A camera head turns and tilts by worm gears, the same set on both axes. The worm is given; design the wheel that it drives.

- Worm: steel, single right-hand thread, pressure angle 20 degrees, pitch diameter 14 mm, axial pitch 3.142 mm, 32 mm from the wheel's axis and square to it.
- Ratio 50:1. Play at the teeth about 0.1 mm at most.
- The wheel sits on a hub through a tolerance ring of 30 × 32 × 8 mm, which slips at 6 N m if someone forces the head. Beside the ring, a 2 mm land of 31.97 mm centres the wheel. Between the hub's shoulder and the stop opposite there is 10.1 mm.
- The motor's wall comes within 26.4 mm of the wheel's axis.
- The wheel goes on last, along its own axis, with the worm already in place.
- Slow, intermittent running in grease. Make 120 a year.

Steel on steel would scuff at a worm's sliding speeds, so the wheel is phosphor bronze, turned from tube and hobbed on an arbor.

The centre distance settles the size: 2 × 32 − 14 = 50 mm pitch diameter, hence module 1 and 50 teeth. The tips stand at 26 mm radius, 0.4 mm inside the motor's wall.

A throated wheel would wrap round the worm and touch it better, but couldn't be slid past it. This one is cut straight through at the worm's lead angle of 4 degrees, so it screws into mesh as it goes onto the hub. Grease and low speed make up for the smaller contact.

The face is 10 mm wide, which leaves 0.1 mm of end play, so the wheel can slip. At 6 N m a tooth carries 6/0.025 = 240 N, about 60 MPa if spread over the face. The teeth are thinned for 0.08 mm of play, or 0.18 degrees. The 32 mm bore has a 0.5 mm chamfer at the end that meets the ring first.

The part in build123d (millimetres):

```python
"""Worm wheel.

The constants from AXLE_Y to ARCH_EDGE_R and the code from NOSE_CENTRE to flank(wall) shape the body of the robot that carries the head; the worm wheel doesn't use them.
"""

import functools
import math
from build123d import *

AXLE_Y, AXLE_Z = -100, 125
HALF_LENGTH = 508  # the lower body is symmetric about the axle
NOSE_Y, TAIL_Y = AXLE_Y - HALF_LENGTH, AXLE_Y + HALF_LENGTH
KNEE_Z = 140
KNEE_R, NOSE_R, BROW_R, TAIL_R = 300, 840, 490, 180
KNEE_ANGLE, NOSE_ANGLE = 13, 34
CROWN_R, BAND_X, STEP_X, STEP_DEPTH = 700, 236, 242, 49
BEVEL_X, BEVEL_DEPTH, FLANK_X = 293, 64, 335
SECTION_DEPTH = 165
EDGE_R = 9
DRAFT = 3
PANEL_X = 269
BUMPER_X = 241.5
ARCH_R, ARCH_TOP_R, ARCH_X, ARCH_FOOT_Z, ARCH_EDGE_R = 300, 225, 358, 216, 16
MODULE, TEETH, WORM_D, WHEEL_FACE, BACKLASH = 1, 50, 14, 10, 0.08
CLUTCH_BORE = 32
LEAD = math.pi * MODULE


def sin(a):
    return math.sin(math.radians(a))


def cos(a):
    return math.cos(math.radians(a))


def tan(a):
    return math.tan(math.radians(a))


def facing(point, way, across=None):
    """A place whose +z points the given way."""
    return Location(Plane(point, across, way) if across else Plane(point, z_dir=way))


def turned(profile):
    """A solid about z from (radius, z) corners; a third number chamfers that corner."""
    with BuildPart() as part:
        with BuildSketch(Plane.XZ):
            Polygon(*chamfered(profile), align=None)
        revolve(axis=Axis.Z)
    return part.part


def chamfered(profile):
    points = []
    for k, (r, z, *size) in enumerate(profile):
        for other in (profile[k - 1], profile[(k + 1) % len(profile)]) if size else ():
            part = size[0] / math.dist(other[:2], (r, z))
            points.append((r + (other[0] - r) * part, z + (other[1] - z) * part))
        points += [] if size else [(r, z)]
    return points


CUT, KEEP = Mode.SUBTRACT, Mode.INTERSECT
X = Vector(1, 0, 0)
Z = Vector(0, 0, 1)
NOSE_CENTRE = (NOSE_Y + KNEE_R + (NOSE_R - KNEE_R) * cos(KNEE_ANGLE), KNEE_Z - (NOSE_R - KNEE_R) * sin(KNEE_ANGLE))
BROW_CENTRE = (NOSE_CENTRE[0] - (NOSE_R - BROW_R) * cos(NOSE_ANGLE), NOSE_CENTRE[1] + (NOSE_R - BROW_R) * sin(NOSE_ANGLE))
TOP_Z = BROW_CENTRE[1] + BROW_R
TAIL_CENTRE = (TAIL_Y - KNEE_R + ((KNEE_R - TAIL_R) - (TOP_Z - TAIL_R - KNEE_Z) * sin(KNEE_ANGLE)) / cos(KNEE_ANGLE), TOP_Z - TAIL_R)
ARCS = (((NOSE_Y + KNEE_R, KNEE_Z), KNEE_R, 0, KNEE_ANGLE), (NOSE_CENTRE, NOSE_R, KNEE_ANGLE, NOSE_ANGLE), (BROW_CENTRE, BROW_R, NOSE_ANGLE, 90),
        (TAIL_CENTRE, TAIL_R, 90, 180 - KNEE_ANGLE), ((TAIL_Y - KNEE_R, KNEE_Z), KNEE_R, 180 - KNEE_ANGLE, 180))


def on_arc(k, angle, depth):
    (y, z), r = ARCS[k][:2]
    return y - (r - depth) * cos(angle), z + (r - depth) * sin(angle)


def crown(x):
    """How far the skin lies under the side profile."""
    if x <= BAND_X + 1:
        return CROWN_R - math.sqrt(CROWN_R ** 2 - x ** 2)
    return STEP_DEPTH + (BEVEL_DEPTH - STEP_DEPTH) * (x - STEP_X) / (BEVEL_X - STEP_X)


def side_profile(depth=0, foot=0):
    with BuildLine() as line:
        at = (NOSE_Y + depth, foot)
        for k, (_, r, a, b) in enumerate(ARCS):
            if math.dist(at, on_arc(k, a, depth)) > 0.01:
                Line(at, on_arc(k, a, depth))
            ThreePointArc(on_arc(k, a, depth), on_arc(k, (a + b) / 2, depth), at := on_arc(k, b, depth))
        Line(at, (TAIL_Y - depth, foot))
    return line.wire()


def side_face(depth, foot=0):
    return Face(Wire([*side_profile(depth, foot).edges(), Edge.make_line((TAIL_Y - depth, foot), (NOSE_Y + depth, foot))]))


def cross_section(wall, half):
    """The body's section, or that of a middle panel with its drafted flanges."""
    if half == BUMPER_X:
        corners = [(half, CROWN_R - math.sqrt(CROWN_R ** 2 - half ** 2))]
    elif half == PANEL_X:
        corners = [(BAND_X, crown(BAND_X)), (STEP_X, STEP_DEPTH), (half, crown(half))]
    else:
        corners = [(BAND_X, crown(BAND_X)), (STEP_X, STEP_DEPTH), (BEVEL_X, BEVEL_DEPTH), (half, BEVEL_DEPTH + half - BEVEL_X)]
    foot = (half + (SECTION_DEPTH - corners[-1][1]) * tan(DRAFT) * (half < FLANK_X), SECTION_DEPTH)
    with BuildSketch() as section:
        with BuildLine():
            ThreePointArc((-corners[0][0], corners[0][1]), (0, 0), corners[0])
            Polyline(*corners, foot, *[(-x, d) for x, d in (foot, *corners[::-1])])
        make_face()
        fillet([v for v in section.vertices() if v.Y < SECTION_DEPTH - 1 and abs(abs(v.X) - STEP_X) > 0.01], EDGE_R)
        if half != BUMPER_X:
            fillet([v for v in section.vertices() if abs(abs(v.X) - STEP_X) < 0.01], 2)
        if wall:
            offset(amount=-wall)
    return section.sketch


@functools.cache
def skin(wall, half=FLANK_X):
    """All that lies a wall's thickness or more under the outside."""
    with BuildPart() as body:
        sweep(Pos(0, NOSE_Y, 0) * cross_section(wall, half), Plane.YZ * side_profile())
        extrude(Plane.YZ * side_face(SECTION_DEPTH - 6), half - wall - (half < FLANK_X), both=True)
    return body.part


def wheel_arch(wall):
    """A shallow cone over the robot's road wheel; its foot slopes back into the body's flank."""
    slope, rise = (ARCH_R - ARCH_TOP_R) / (ARCH_X - FLANK_X), ARCH_X - FLANK_X + 6
    top = ARCH_TOP_R - wall * (math.hypot(1, slope) - slope)
    with BuildPart() as arch:
        add(facing((ARCH_X - wall - rise, AXLE_Y, AXLE_Z), X, -Z) * Solid.make_cone(top + slope * rise, top, rise))
        with BuildSketch(Plane.XZ):
            foot = ARCH_FOOT_Z + wall * math.hypot(1, 1.5)
            Polygon((FLANK_X - 12, foot - 18), (ARCH_X + 2, foot + 1.5 * (ARCH_X + 2 - FLANK_X)), (ARCH_X + 2, 500), (FLANK_X - 12, 500), align=None)
        extrude(amount=500, both=True, mode=KEEP)
        fillet([e for e in arch.edges() if e.bounding_box().max.X > ARCH_X - wall - 0.1], ARCH_EDGE_R - wall)
    return arch.part


@functools.cache
def flank(wall):
    return skin(wall) + wheel_arch(wall)


HELIX = math.degrees(math.atan(LEAD / (math.pi * WORM_D)))
GEAR_TIP = MODULE * (TEETH / 2 + 1)
GEAR_ROOT = MODULE * (TEETH / 2 - 1.25)
WHEEL_BLANK = [(CLUTCH_BORE / 2, -WHEEL_FACE / 2), (GEAR_TIP, -WHEEL_FACE / 2), (GEAR_TIP, WHEEL_FACE / 2), (CLUTCH_BORE / 2, WHEEL_FACE / 2, 0.5)]


def gear_outline():
    pitch = MODULE * TEETH / 2

    def flank(r):
        a, b = math.acos(min(pitch * cos(20) / r, 1)), math.radians(20)
        return math.degrees((LEAD / 2 - BACKLASH) / (2 * pitch) + math.tan(b) - b - math.tan(a) + a)

    edges, radii = [], (GEAR_ROOT, pitch, GEAR_TIP)
    for k in range(TEETH):
        up, down, then = ([(r * cos(360 * j / TEETH + s * flank(r)), r * sin(360 * j / TEETH + s * flank(r))) for r in radii] for j, s in ((k, -1), (k, 1), (k + 1, -1)))
        edges += [Edge.make_three_point_arc(*up), Edge.make_line(up[-1], down[-1]), Edge.make_three_point_arc(*down[::-1]), Edge.make_line(down[0], then[0])]
    return Wire(edges)


@functools.cache
def make_worm_wheel():  # hobbed straight through, without a throat, and run in grease
    twist = math.degrees(WHEEL_FACE / 2 * tan(HELIX) / (MODULE * TEETH / 2))
    with BuildPart() as wheel:
        add(Solid.make_loft([Pos(0, 0, s * WHEEL_FACE / 2) * Rot(0, 0, s * twist) * gear_outline() for s in (-1, 1)], True))
        add(turned([(0, -WHEEL_FACE / 2), WHEEL_BLANK[0], *chamfered(WHEEL_BLANK)[:-3:-1], (0, WHEEL_FACE / 2)]), mode=CUT)
    return wheel.part


result = make_worm_wheel()
```
